Cross-member for a boom made of two beams. The beams are 40 mm wide with 188 mm between them; their top faces are the height datum, and the boom's centreline the other.

The sheet cover's underside lies 25 mm above the beams and is held by M5 screws at ±100 mm. A moving cable chain, 58 mm wide, runs along the boom centred at +60 mm, its top 14.5 mm above the beams. It must pass freely. On the other side a flat limit switch hangs underneath, on two M3 × 12 screws at −53 mm, 10 mm apart along the boom. The crane lifts the boom by an M12 eye bolt on the centreline, with up to 700 N at one tie.

All three in a boom shall be alike: 180 a year.

The cover sets the height, so the tie is a 40 × 25 mm bright bar of S235 lying on the beams. At 252 mm long it overlaps each by 32 mm and leaves 8 mm of beam outside its end for the weld.

The chain needs more than the bar can spare at ease. A notch 66 mm wide and 19 mm high gives it 4 mm each side and 4.5 mm above. That leaves a bridge of 6 mm, the weakest place. The eye bolt pulls upward, so the bar hangs on the welds at its ends, 99 mm from the notch's inner edge. With 700 N on the eye bolt and the ends taken as free, the bridge sees 350 × 99 / (40 × 6² / 6) = 144 MPa, below the 225 MPa at which S235 of this thickness yields.

The M12 thread in the middle has the full 25 mm. Two M5 threads take the cover, and two M3 holes, 10 mm deep, take the switch. Every tie gets them all, so there is one part to stock.

The model, in CadQuery:

```python
"""Boom tie. The cable chain passes through its notch; the first and the last tie carry the reach's limit switches."""

import cadquery as cq

SWITCH_HOLES = [(-13, -5), (-13, 5)]
EYE_BOLT = 12
BEAM_W = 40
BEAM_Y = 114
TIE = (2 * BEAM_Y + 24, 40, 25)
BEAM_IN = BEAM_Y - BEAM_W / 2
COVER_SCREW_Y = 100
TRAY = (1360, 66, 24)
TRAY_Y = BEAM_IN - TRAY[1] / 2
TRAY_LANE = TRAY_Y - 1
TIE_NOTCH = 19
REACH_SWITCH_Y = -40

notch = (
    cq.Workplane("XY")
    .center(TRAY_LANE, 0)
    .box(TRAY[1], TIE[1], TIE_NOTCH, centered=(True, True, False))
)

switch_holes = (
    cq.Workplane("XY")
    .center(REACH_SWITCH_Y, 0)
    .pushPoints(SWITCH_HOLES)
    .circle(3 / 2)
    .extrude(10)
)

tie = (
    cq.Workplane("XY")
    .box(*TIE, centered=(True, True, False))
    .faces(">Z")
    .workplane(origin=(0, 0, TIE[2]))
    .pushPoints([(-COVER_SCREW_Y, 0), (COVER_SCREW_Y, 0)])
    .hole(5)
    .faces(">Z")
    .workplane(origin=(0, 0, TIE[2]))
    .hole(EYE_BOLT)
    .cut(notch)
    .cut(switch_holes)
)

result = tie
```
